A toy robot holds a black blaster with a sight on top. The blaster is made as two halves that meet on its upright middle plane; this is the half nearer the robot's body.

Datum: on the middle plane, at the top of a shelf inside the fist, level with the wrist.
- The fist's top is up to 12.2 mm above the shelf. A slot in it, 4.5 mm wide, runs from 2.5 to 13.5 mm ahead.
- The shelf is 1.2 mm thick and has a slot 4.5 mm wide, from 4 to 12 mm ahead.
- The other half follows this one's outline. It has a 2 mm dowel, 1.5 mm long, 8 mm ahead and 6.45 mm up.
- A muzzle with a 7.3 mm spigot, 3 mm long, plugs in from the front. Its shoulder is 20 mm ahead, its axis 18.2 mm up.
- A child bends the blaster sideways with 0.34 N m.
- Yearly need: 100,000.

Bending it sideways loads the grip where it leaves the fist. Both halves bonded make a section of 11 × 4.4 mm: 340/(11 × 4.4²/6) = 10 MPa. ABS bears that, and it bonds well to the other half and the fist.

This half gives 2.2 mm of the grip's thickness. The grip stands on the shelf, and a tenon 8 mm long goes 2 mm down through the shelf's slot. Held at two heights, the blaster can't lever itself out of the upper slot.

Barrel and sight are half-rounds of 5.3 and 6 mm radius that run into each other. They are cored to a wall of 1.2 to 1.7 mm, so they don't sink. The barrel's bore is 7.4 mm and open at the front for the spigot. Three raised bands break up its length.

A 2.1 mm hole takes the dowel and lines up the halves while the bond sets. Everything opens toward the middle plane, so a two-plate mould will do.

CAD program (OpenSCAD, mm):

```openscad
// Weapon inner.

$fn = 96;

GRIP_Y = [-2.5, -13.5];
GRIP_T = 4.4;
SHELF_Z = 0;
TENON_Y = [-4, -12];
TENON_L = 2;
GUN_Z = 18.2;
GUN_R = 5.3;
GUN_Y = [10, -20];
SIGHT_Z = 25.4;
SIGHT_R = 6;
SIGHT_Y = [13, -5];

dowel = [(GRIP_Y[0] + GRIP_Y[1]) / 2, (SHELF_Z + GUN_Z - GUN_R) / 2];
eps = 0.01;

function unit(v) = v / norm(v);

// Arc of radius r in the corner p of a counterclockwise outline, between its neighbours a and b.
function rounded(a, p, b, r, steps = 24) =
    let (
        come = unit(p - a),
        go = unit(b - p),
        bend = atan2(cross(come, go), come * go),
        centre = p - come * r * tan(bend / 2) + r * [-come[1], come[0]],
        start = atan2(come[1], come[0]) - 90
    )
    [for (i = [0 : steps])
        let (t = start + bend * i / steps)
        centre + r * [cos(t), sin(t)]];

// The profile (radius, height) revolved about the weapon's axis at height z, toward the mouth.
module turned(profile, z) {
    translate([0, 0, z])
        rotate([90, 0, 0])
            rotate_extrude()
                polygon(profile);
}

// A block across the seam, t thick, that spans y and z.
module block(y, z, t) {
    translate([-t / 2, min(y), min(z)])
        cube([t, abs(y[1] - y[0]), abs(z[1] - z[0])]);
}

// Barrel and sight; the weapon's seam is x = 0.
module weapon_body() {
    breech = -GUN_Y[0];
    mouth = -GUN_Y[1];
    eye = -SIGHT_Y[0];
    lens = -SIGHT_Y[1];
    gun = GUN_R;
    sight = SIGHT_R;

    bands = [for (k = [0 : 2]) each [
        [gun - .4, 7 + 3.6 * k],
        [gun, 7.4 + 3.6 * k],
        [gun, 9 + 3.6 * k],
        [gun - .4, 9.4 + 3.6 * k]
    ]];
    barrel = [
        [0, breech],
        each rounded([0, breech], [gun - .4, breech + .4], bands[0], 1.5),
        each bands,
        [gun - .4, mouth - .15],
        [0, mouth + .1]
    ];
    scope = [
        [0, eye],
        each rounded([0, eye], [sight, eye + .4], [sight, eye + 3], 1),
        [sight, eye + 3],
        [sight - .5, eye + 3.6],
        [sight - .5, lens - 3.6],
        [sight, lens - 3],
        each rounded([sight, lens - 3], [sight, lens - .4], [0, lens], 1.5),
        [0, lens]
    ];

    turned(barrel, GUN_Z);
    turned(scope, SIGHT_Z);
}

// The hollow in barrel and sight, open at the mouth.
module weapon_hollow(inset) {
    breech = -GUN_Y[0];
    mouth = -GUN_Y[1];
    eye = -SIGHT_Y[0];
    lens = -SIGHT_Y[1];
    gun = GUN_R - inset;
    sight = SIGHT_R - inset;

    turned([
        [0, breech + inset],
        [gun - .4, breech + inset + .4],
        [gun - .4, mouth + 1],
        [0, mouth + 1.3]
    ], GUN_Z);
    turned([
        [0, eye + inset],
        [sight - .5, eye + inset + .4],
        [sight - .5, lens - inset - .4],
        [0, lens - inset]
    ], SIGHT_Z);
}

difference() {
    union() {
        weapon_body();
        block(GRIP_Y, [SHELF_Z, GUN_Z], GRIP_T);
        block(TENON_Y, [SHELF_Z - TENON_L, SHELF_Z + eps], GRIP_T);
    }
    weapon_hollow(1.2);

    // everything beyond the seam
    translate([0, -50, -50])
        cube(100);

    // dowel hole
    translate([-GRIP_T, dowel[0], dowel[1]])
        rotate([0, 90, 0])
            cylinder(d = 2.1, h = GRIP_T + eps);
}
```
